A microscope hangs from a boom on a chromed steel post, 28 mm in diameter, which stands on the sheet-metal roof of a cabinet. The post needs a foot that locates its lower end and gives it a wider stance than its own.

The roof is 2.5 mm thick, with a 6 mm plate behind it. An M10 screw comes up through both on the post's axis and into the post's tapped end, tightened to 20 N m. The post's end has a 1.5 mm chamfer.

At full reach, the boom puts about 12 N m of tilting moment on the post. The foot is in plain view, and hands and cables brush against it. Build rate: 60 machines a year, one each.

The foot is a cup: the post stands in it, and the screw pulls post, cup and roof together.

The outside is 34 mm, against 28 mm for the bare post. The screw's pull is about 20 / (0.2 × 0.01) = 10 kN. The narrower joint, the post's 25 mm end on the cup's floor, starts to open near 38 N m, well above the 12 N m it sees.

The cup's floor is 4 mm thick with an 11 mm hole for the M10. The post presses on about 380 mm² of it, so 10 kN gives 26 MPa, which aluminium 6061 bears easily. The socket is 28.1 mm in diameter and 22 mm deep. It centres the post, while the flat floor holds it upright. A wall of about 3 mm remains.

It is turned, bored and parted from bar, with 0.5 mm chamfers outside for the hands, and anodised black.

The part in build123d (millimetres):

```python
"""Post foot."""

from build123d import *

LEAD_IN = 0.5
POST_D = 28
POST_FOOT = [(34, 26)], [(11, 4), (POST_D + 0.1, 22)]


def outline(corners):
    """A polygon; a third number rounds that corner."""
    with BuildSketch(mode=Mode.PRIVATE) as sketch:
        Polygon(*[c[:2] for c in corners], align=None)
        for c in corners:
            if len(c) > 2 and c[2]:
                fillet(sketch.vertices().sort_by_distance((c[0], c[1], 0))[0], c[2])
    return sketch.sketch


def contour(steps, inside=False, edge=LEAD_IN):
    """Radius and z along (diameter, length) steps, with the outside corners chamfered; two diameters make a taper."""
    sign, points, z = -1 if inside else 1, [], 0
    ends = [d if isinstance(d, tuple) else (d, d) for d, _ in steps]
    for k, ((first, last), (_, length)) in enumerate(zip(ends, steps)):
        c = min(edge, 0.3 * length) if first == last else 0
        opens = c and (k == 0 or sign * (first - ends[k - 1][1]) > 2.2 * c)
        closes = c and (k == len(steps) - 1 or sign * (last - ends[k + 1][0]) > 2.2 * c)
        points += [(first / 2 - sign * c, z), (first / 2, z + c)] if opens else [(first / 2, z)]
        z += length
        points += [(last / 2, z - c), (last / 2 - sign * c, z)] if closes else [(last / 2, z)]
    return [p for p, q in zip(points, [None] + points) if p != q]


def length_of(steps):
    return sum(length for _, length in steps)


def turned(steps, bore=None, edge=LEAD_IN, start=0):
    """Revolves outside steps, and those of a through bore, about z."""
    inner = contour(bore, True, min(edge, 0.4)) if bore else [(0, 0), (0, length_of(steps))]
    revolve(Plane.XZ * outline([(r, z + start) for r, z in contour(steps, edge=edge) + inner[::-1]]), Axis.Z)


sizes = POST_FOOT
edge = LEAD_IN

with BuildPart() as part:
    turned(*sizes, edge=edge)

result = part.part
```
